The pin in question carries the swinging arm of a vehicle's drive wheel in a fixed steel fork.

Measure along the axis from the fork's outer face on the vehicle's middle side. The fork's two cheeks lie from 0 to 3.4 mm and from 98.0 to 101.4 mm, each with a 16 mm reamed hole. Between them the arm turns on two bronze bushes, 16 mm bore and 15 mm long, centred 13.2 and 88.2 mm from the datum.

Each bush loads the pin with up to 0.9 kN, in opposite directions. The arm rocks 3.4° each way; sideways thrust goes into the cheeks, not the pin.

A fitter must be able to draw the pin towards the vehicle's middle, where 160 mm is free. Beyond the other cheek 36 mm is free. Floor dust, no washing. 120 a year.

Strength isn't the limit. Taking 0.9 kN at 11.5 mm from the cheek gives 10.4 N·m, and on a 15.9 mm pin that is 26 MPa. The diameter follows the bushes, where it keeps the pressure to 900 / (16 x 15) = 3.8 MPa.

I turn the pin from C45, which resists wear better than mild steel, and blacken it. Blackening adds almost no thickness, so the 0.1 mm clearance in the 16 mm holes stays and the pin can be pushed out by hand.

The head, 22 x 4 mm, is on the middle side, where the pin is drawn. At the other end a groove 12 mm in diameter and 1.5 mm wide takes a standard snap-on clip. From head to groove is 102.0 mm, 0.6 mm more than the fork's width. The groove lies outside the cheek and sees no bending. A 1 mm chamfer helps the pin find the second bush.

The part in CadQuery (millimetres):

```python
"""Pivot pin."""

import cadquery as cq

HEAVY = 3.42
LEAD_IN = 0.5
PIVOT_D = 16
BOSS_L = 90
BUSH_FLANGE_T = 2
FORK_GAP = BOSS_L + 2 * BUSH_FLANGE_T + 0.6
PIN_HEAD_D = 22
PIN_HEAD_L = 4
PIN_TAIL = 6
PIN_D, PIN_GRIP, PIN_GROOVE = PIVOT_D - 0.1, FORK_GAP + 2 * HEAVY + 0.6, 1.5


end = PIN_GRIP + PIN_TAIL

groove = (
    cq.Workplane("XY")
    .workplane(offset=PIN_GRIP)
    .circle(PIN_HEAD_D / 2)
    .circle(12 / 2)
    .extrude(PIN_GROOVE)
)

result = (
    cq.Workplane("XY")
    .circle(PIN_HEAD_D / 2)
    .extrude(-PIN_HEAD_L)
    .faces("<Z")
    .edges()
    .chamfer(LEAD_IN)
    .faces(">Z")
    .workplane()
    .circle(PIN_D / 2)
    .extrude(end)
    .faces(">Z")
    .edges()
    .chamfer(1)
    .cut(groove)
)
```
